- Seals the screwed filler cap of a drone's 20 L spray tank.
- Lies between the cap's flat inside and the flange of a basket strainer in the neck.
- All on the neck's axis. Strainer flange: flat from 98 to 107 in diameter. Cap: flat, inside a wall 108.6 in diameter where the gasket sits.
- With the cap screwed home there are 1.6 mm between the two faces. The thread's pitch is 6 mm.
- It must stay in the cap when the cap is off, so that nobody loses it in a field.
- Pressure: only sloshing liquid, about 0.1 bar.
- Water-based crop spray, fertiliser, sun; opened many times a day.
- 2,000 a year, plus spares.

With 0.1 bar to hold and a flat face on each side, a flat ring is enough, and it can be punched from sheet without a mould. Spares then cost little. EPDM suits water-based spray, fertiliser and sunlight; it would swell in oil-based mixtures, which the brief does not include.

The sheet is 2 mm thick. In the 1.6 mm gap it is squeezed by 0.4, or 20%, which is enough to follow small unevenness in moulded faces. On a 6 mm pitch this ring's own squeeze takes only 0.4 / 6 × 360 = 24° of turn, but a stiff one. Solid EPDM of Shore 60 A presses back with about 1 MPa at 20%, which is 1.45 kN on the flange's flat of 1,450 mm². With friction of 0.3 on the ring and 0.2 in the thread, that takes 1.45 × (0.3 × 51 + 0.2 × 55 + 1) = 40 N m.

A hand gives about 10 N m, a quarter of that. It leaves the ring squeezed by about 0.1, in a gap of 1.9, and pressed with 0.25 MPa. That is 25 times the liquid's 0.1 bar, so the cap seals hand-tight, but the ring then follows only about 0.1 of unevenness. Faces that are out by more need a softer sheet.

The outside is 109.4, which is 0.8 more than the cap's wall. The ring therefore holds itself in the cap without glue, and can be pulled out for cleaning. It is 6 wide, with a 97.4 hole, so it covers the flange's whole flat.

The model, in FreeCAD:

```python
"""Cap gasket."""

import FreeCAD as App
import Part
from FreeCAD import Vector

NECK_D = 108
GASKET_T = 2

CAP_BORE = NECK_D + 1.4
d = CAP_BORE
wall = 6

outer = Part.makeCylinder(d / 2, GASKET_T)
inner = Part.makeCylinder(d / 2 - wall, GASKET_T + 2, Vector(0, 0, -1))

result = outer.cut(inner)
Part.show(result)
```
